- Job: pass twist from a drive plate to a hub whose axes may lie 0.3 mm apart, and carry two limit magnets.
- Datum: the hub's flat top z = 0, 52 mm across, on which the part may lie.
- Steel hub lugs: 7.97 mm wide, along x, from 19.5 mm off the axis to radius 26, 3.2 mm high.
- Drive plate: disc 37 mm from z = 0.5 to 4. Two steel dogs, 9.97 mm wide, along y to radius 25, from z = 0.5 to 3.2, with 2 mm fillets at their roots.
- Surrounding bore: 53 mm; roof at z = 7.
- Magnets 4 × 3 mm face outward at 135° and 315°, z = 3.3.
- Torque: 16 N m every stride, 28 N m at peak, and 45 N m if the drive runs into its stop.
- Greased, small sliding motion. 3 a year.

Steel dogs and lugs rub in this ring at every step, so it is phosphor bronze. It is turned and parted off, then both slots are milled in one set-up, which keeps them square to each other.

The ring is 52 mm outside and 6.6 mm high, with 0.5 mm of room round it and 0.4 mm above. Its two slots, 10 and 8 mm wide and 3.4 mm deep, both open downward, so 3.2 mm of ring stays whole over them. A recess of 40.5 mm at slot height clears the fillets at the dogs' roots; above it the bore is 38 mm.

At 28 N m each dog pushes with 28 / (2 × 0.022) = 636 N on about 13.2 mm², or 48 MPa. At 45 N m it is 78 MPa. The slot corners are the weak place: an estimated 120 MPa at 16 N m grows to about 340 MPa at the stop, which needs a test. The magnets' pockets lie midway between the slots, where the ring is full.

The model, in CadQuery:

```python
"""Cross ring. Lies on the hub; both slots open downward, one along y for the dogs and one along x for the lugs. It carries the limit switches' magnets."""

import cadquery as cq

LEAD_IN = 0.5
THRUST_D = 52
DOG_W = 10
HUB_LUG_W = 8
CROSS_BORE = 38
CROSS_RECESS_D = 40.5
CROSS_H = 6.6
CROSS_SLOT_H = 3.4
MAGNET_D, MAGNET_L, MAGNET_ANGLES, GLUE_GAP = 4, 3, (135, 315), 0.1  # two, so that the cross ring may go in either way round

ring = cq.Workplane("XY").circle(THRUST_D / 2).circle(CROSS_BORE / 2).extrude(CROSS_H)
ring = ring.cut(cq.Workplane("XY").circle(CROSS_RECESS_D / 2).extrude(CROSS_SLOT_H))

for plane, width in (("XZ", DOG_W), ("YZ", HUB_LUG_W)):
    flank = [(width / 2 + LEAD_IN, 0), (width / 2, LEAD_IN), (width / 2, CROSS_SLOT_H)]
    slot = (
        cq.Workplane(plane)
        .polyline(flank + [(-x, z) for x, z in flank[::-1]])
        .close()
        .extrude(THRUST_D, both=True)
    )
    ring = ring.cut(slot)

magnet_hole = (
    cq.Workplane("YZ", origin=(THRUST_D / 2, 0, CROSS_H / 2))
    .circle((MAGNET_D + GLUE_GAP) / 2)
    .extrude(-(MAGNET_L + GLUE_GAP))
)
for a in MAGNET_ANGLES:
    ring = ring.cut(magnet_hole.rotate((0, 0, 0), (0, 0, 1), a))

result = ring
```
